The hollow left wing panel of a 0.72 kg model aircraft needs its underside closed. The aircraft has no wheels and lands on grass, on its belly (z -36) and on one point under each wing.

From the centre line, y aft, z up from the chord plane:
- The panel offers a recess from x 118 to 436 with its glue face at z 0.5. The panel's bays and two carbon tubes lie above.
- A servo centred at about (258, 269) must stay reachable from below. Its arm, at about (275, 267), swings down to z -14.7 and must not catch on grass.
- A control horn at (258, 350) hangs to z -20.8 and has to clear level ground.
- The servo's three-core lead, 4 mm wide, runs forward from (251, 260), then inboard along y 225.

Allow 13 N upward at the landing point. The outside continues the wing's lower surface. We build 10,000 aircraft a year, with one of these on each.

The job is a light lower skin that also takes the landing. One bead-foam moulding can do both. It is 4 mm thick under the bays and full depth round them, where it glues to the panel with 0.2 mm of clearance at its edges.

A skid at x 288 reaches z -30, 9 mm below the horn. It tapers from about 10 mm wide at the wing to 6.4 mm at its foot, which draws easily. The foot is 19 mm long, and the flanks run almost straight down to it from z -23. The 13 N acts on about 97 mm² of foot, so about 0.13 MPa, and light bead foam crushes at about 0.2 MPa. A slimmer foot, 10 mm long and 4.4 mm wide, would have only 37 mm²: at 0.35 MPa it would be overloaded by some 75% and flatten in landings.

Ahead of the servo arm, a rounded guard 10 mm wide reaches about z -19, some 4 mm below the arm's tip, and parts the grass first.

The servo's opening is cut right through, so it can be fitted after the cover is glued. A groove 5 mm wide, open below, takes the lead and leaves over 4 mm of foam above it.

CAD program (CadQuery, mm):

```python
"""Wing cover left."""

import math
import cadquery as cq

HALF_SPAN = 513
PARTING = 0.5  # the moulds part, and the pod's shells meet, this far over the chord plane
EDGE = 3  # trailing edges, the thinnest foam that fills
REFLEX = 1.8  # the trailing edge stands this high
DRAFT = 2  # pockets
SEAM_DRAFT = 1  # faces that meet in a seam
GLUE_GAP = 0.1
LEAD_SWEEP, TRAIL_SWEEP = 18, 9.5
WING_WALL = 4


def station(x):
    """A row of the straight, tapered part of the wing. The top runs out hollow and the bottom is deepest well aft, more so
    toward the tip: this reflex holds the nose up with the elevons neutral, at about 13 m/s."""
    lead = 102 + x * math.tan(math.radians(LEAD_SWEEP))
    trail = 339 + x * math.tan(math.radians(TRAIL_SWEEP))
    return (x, lead, trail, 0, 13.5 - x / 80, 24, 8.8 - x / 170, 38 + x / 60, 3)


WING_ROWS = [
    *map(station, (110, 170, 230, 285, 338, 385)),
    (428, 243, 411, 0, 8, 23, 6, 45, 3),
    (463, 261, 416, 0, 6.3, 24, 4.5, 44, 3),
    (488, 283, 420, 4, 5.5, 28, 3.2, 40, 2.6),
    (502, 316, 422, 12, 5.2, 34, 2.6, 38, 2.0),
    (510, 352, 423, 19, 5, 40, 2.5, 36, 1.5),
    (HALF_SPAN, 390, 423, 22, 4.5, 50, 1.5, 40, 1.0),
]
RIB_X, RIB_WIDTH, RIB_LENGTH, RIB_PROUD = 277, 10, 52, 3.5
GUARD_DEPTH = 19  # the rib runs on under the wing as a guard ahead of the servo arm
SKID_X, SKID_DEPTH = 288, 30  # it lands and rests on its belly and on a skid beside each horn
SKID_ROWS = [  # x runs down the skid, to a foot broad enough that a landing doesn't crush the foam
    (x, lead, trail, 0, half, 55, half, 55, 1)
    for x, lead, trail, half in [(2, 280, 341, 5), (13, 294, 340, 4.6), (23, 309, 339, 4), (SKID_DEPTH, 319, 338, 3.2)]
]
ROOT_X = 118
SPAR_Y = 225
LEAD_GROOVE, LEAD_ROOF, LEAD_TURN_X, LEAD_END_Y = 5, -4, 251, 260
LEAD_PORT = (63, 75, 221, 239)  # in the aircraft's belly, inboard of this cover: the servo lead's plug passes up here, from x to x and y to y
COVER = [(ROOT_X + GLUE_GAP, 202, 0), (143, 202, 3), (143, 157, 4), (436, 257, 6), (436, 369, 6), (143, 316, 4), (143, 269, 3),
         (ROOT_X + GLUE_GAP, 269, 0)]
WING_BAYS = [
    [(147, 180, 3), (222, 204, 3), (222, 218, 3), (123, 218, 3), (123, 206, 3), (147, 206, 3)],
    [(123, 232, 3), (244, 232, 3), (239, 285, 3), (260, 290, 3), (283, 290, 3), (283, 326, 3), (147, 302, 3), (147, 265, 3), (123, 265, 3)],
    [(259, 217, 3), (357, 248, 3), (357, 339, 3), (293, 328, 3), (293, 276, 2), (287, 276, 2), (287, 250, 3), (259, 246, 3)],
    [(361, 249, 3), (432, 272, 3), (432, 349, 3), (361, 339, 3)]]
HORN_X, HINGE_Y, HINGE_SWEEP = 258, 350, 10.3
HINGE_Z = -2.6
HORN_THICK = 2.4
SERVO_AHEAD, SERVO_Z, SERVO_ARM = 85, 0.9, 11  # from the hinge line
SERVO_LENGTH, SERVO_THICK, SERVO_HEIGHT, SERVO_CAP = 23, 12, 24, 4  # 9 g servo case
SERVO_OFFSET, LUG_SPAN, LUG_THICK, LUG_DOWN = 5.5, 32, 2, 6.5
ARM_THICK, ARM_TOP = 1.5, 4.5
ROD_JOG = 6.6
STOPPER_HOLE_Z = 3.4
STOPPER_FLOAT = 0.15
ROD_OUT = HORN_THICK / 2 + STOPPER_FLOAT + STOPPER_HOLE_Z  # the rod lies this far outboard of the horn
SERVO_OUT = ROD_OUT - ROD_JOG / 2 + ARM_THICK / 2 - ARM_TOP  # and the servo's top face this far


def faired(rows, steps=2):
    """Rows along the cubic B-spline that has the given rows as its control points."""
    ends = [[2 * a - b for a, b in zip(rows[i], rows[j])] for i, j in ((0, 1), (-1, -2))]
    cage, out = [ends[0], *rows, ends[1]], []
    for k in range((len(rows) - 1) * steps + 1):
        i = min(k // steps, len(rows) - 2)
        t = k / steps - i
        weights = ((1 - t) ** 3, 3 * t**3 - 6 * t * t + 4, -3 * t**3 + 3 * t * t + 3 * t + 1, t**3)
        out.append([sum(w * v for w, v in zip(weights, column)) / 6 for column in zip(*cage[i:i + 4])])
    return out


def curve(points):
    return cq.Edge.makeSpline([cq.Vector(*p) for p in points], parameters=[float(k) for k in range(len(points))])


def ordinate(s, height, crest, tail, hollow):
    """Height of an aerofoil's side at the part s of its chord: an ellipse to the crest, then a cubic."""
    if s <= crest:
        return height * math.sqrt(1 - (1 - s / crest) ** 2)
    t = (s - crest) / (1 - crest)
    return tail + (height - tail) * (1 - t * t * (hollow - (hollow - 1) * t))


def aerofoil(row, reflex):
    x, lead, trail, rise, top, crest, bottom, keel, hollow = row
    spots = [(s := 1 - math.cos(k * math.pi / 24), lead + s * (trail - lead)) for k in range(13)]
    tail = EDGE / 2 + rise / 20  # the same thickness, measured upright on the curled tip
    upper = [(x, y, rise + ordinate(s, top, crest / 100, tail + reflex, hollow)) for s, y in spots]
    lower = [(x, y, rise - ordinate(s, bottom, keel / 100, tail - reflex, 1.2)) for s, y in spots]
    back = cq.Edge.makeLine(cq.Vector(*lower[-1]), cq.Vector(*upper[-1]))
    return cq.Wire.assembleEdges([curve(upper[::-1] + lower[1:]), back])


def lofted(rows, reflex=REFLEX):
    return cq.Solid.makeLoft([aerofoil(row, reflex) for row in faired(rows)])


def outline(corners, grow=0, z=0):
    """The closed line round these corners, which run anticlockwise, grown all round, at height z."""
    points, arcs = [cq.Vector(x, y, z) for x, y, _ in corners], []
    for k, point in enumerate(points):
        come, go = (point - points[k - 1]).normalized(), (points[(k + 1) % len(points)] - point).normalized()
        turn = math.atan2(come.cross(go).z, come.dot(go))
        out = (come + go).cross(cq.Vector(0, 0, 1)).normalized()
        point = point + out * (grow / math.cos(turn / 2))
        r = corners[k][2] and max(corners[k][2] + (grow if turn > 0 else -grow), 0.2)
        reach, bulge = r * math.tan(abs(turn) / 2), math.copysign(r / math.cos(turn / 2) - r, turn)
        arcs.append((point - come * reach, point - out * bulge, point + go * reach))
    edges = []
    for k, (start, middle, end) in enumerate(arcs):
        edges.append(cq.Edge.makeLine(arcs[k - 1][2], start))
        if corners[k][2]:
            edges.append(cq.Edge.makeThreePointArc(start, middle, end))
    return cq.Wire.assembleEdges(edges)


def tapered(corners, z0, z1, taper, grow=0):
    """The outline at z0, drawn to z1; it narrows by the taper, or widens if that is negative."""
    far = grow - abs(z1 - z0) * math.tan(math.radians(taper))
    return cq.Solid.makeLoft([outline(corners, grow, z0), outline(corners, far, z1)], True)


def pocket(corners, floor, mouth, grow=0):
    """A moulded pocket: true to size at its floor, drafted to its mouth."""
    return tapered(corners, floor, mouth, -DRAFT, grow)


def hinge_frame():
    """On the hinge line at the horn: x along the line, y aft, z up."""
    return cq.Location((HORN_X, HINGE_Y, HINGE_Z), (0, 0, 1), HINGE_SWEEP)


def cored(skin, plan, wall):
    """The room within a plan, from the parting down to a wall's thickness short of the skin."""
    return skin.moved(cq.Location((0, 0, wall))).intersect(tapered(plan, PARTING + 1, PARTING - 45, DRAFT))


def servo_pocket():
    middle, roof = SERVO_OFFSET - SERVO_AHEAD, SERVO_Z + SERVO_THICK / 2
    base, lug, top, arm = SERVO_OUT - SERVO_HEIGHT, SERVO_OUT - LUG_DOWN, SERVO_OUT - SERVO_CAP + 1, ROD_OUT + 2
    case = [(base, SERVO_LENGTH / 2), (lug - LUG_THICK - 0.5, SERVO_LENGTH / 2), (lug - LUG_THICK - 0.5, LUG_SPAN / 2),
            (lug + 0.5, LUG_SPAN / 2), (lug + 0.5, SERVO_LENGTH / 2)]
    swing = SERVO_ARM + 1
    plan = [*((x, middle - y, 0) for x, y in case[:3]), (top, middle - LUG_SPAN / 2, 0), (arm, -swing - SERVO_AHEAD, 2),
            (arm, swing - SERVO_AHEAD, 2), (top, swing - SERVO_AHEAD, 0), (top, middle + SERVO_LENGTH / 2, 0),
            *((x, middle + y, 0) for x, y in reversed(case))]
    return pocket(plan, roof, -12, GLUE_GAP).moved(hinge_frame())


def lead_groove():
    """From the servo's pocket forward, then inboard across cover and belly to the port."""
    half = LEAD_GROOVE / 2
    plan = [(LEAD_PORT[1] - 3, SPAR_Y - half, 0), (LEAD_TURN_X + half, SPAR_Y - half, 6 + half), (LEAD_TURN_X + half, LEAD_END_Y, 0),
            (LEAD_TURN_X - half, LEAD_END_Y, 0), (LEAD_TURN_X - half, SPAR_Y + half, 6 - half), (LEAD_PORT[1] - 3, SPAR_Y + half, 0)]
    return pocket(plan, LEAD_ROOF, -20)


def leading_edge_rib():
    rows = []
    for angle in range(-90, 91, 30):
        x = RIB_X + RIB_WIDTH / 2 * math.sin(math.radians(angle))
        inset = RIB_WIDTH / 2 * (1 - math.cos(math.radians(angle)))
        lead, top = station(x)[1] - RIB_PROUD, station(x)[4] + RIB_PROUD - 1
        trail = station(RIB_X)[1] - RIB_PROUD + RIB_LENGTH
        rows.append((x, lead + inset, trail - inset, 0, top - inset, 72, GUARD_DEPTH - inset, 66, 1))
    return lofted(rows, 0)


def make_wing_cover_left():
    """The panel's lower skin, with the skid: it closes the bays and the tubes' grooves, and leaves the servo and its lead open."""
    skin = lofted(WING_ROWS)
    skid = lofted(SKID_ROWS, 0).moved(cq.Location((SKID_X, 0, 0), (0, 1, 0), 90))
    cover = (
        cq.Workplane(obj=skin)
        .union(leading_edge_rib())
        .union(skid)
        .intersect(tapered(COVER, PARTING, -SKID_DEPTH - 2, SEAM_DRAFT))
    )
    for bay in WING_BAYS:
        cover = cover.cut(cored(skin, bay, WING_WALL))
    return cover.cut(servo_pocket()).cut(lead_groove())


result = make_wing_cover_left()
```
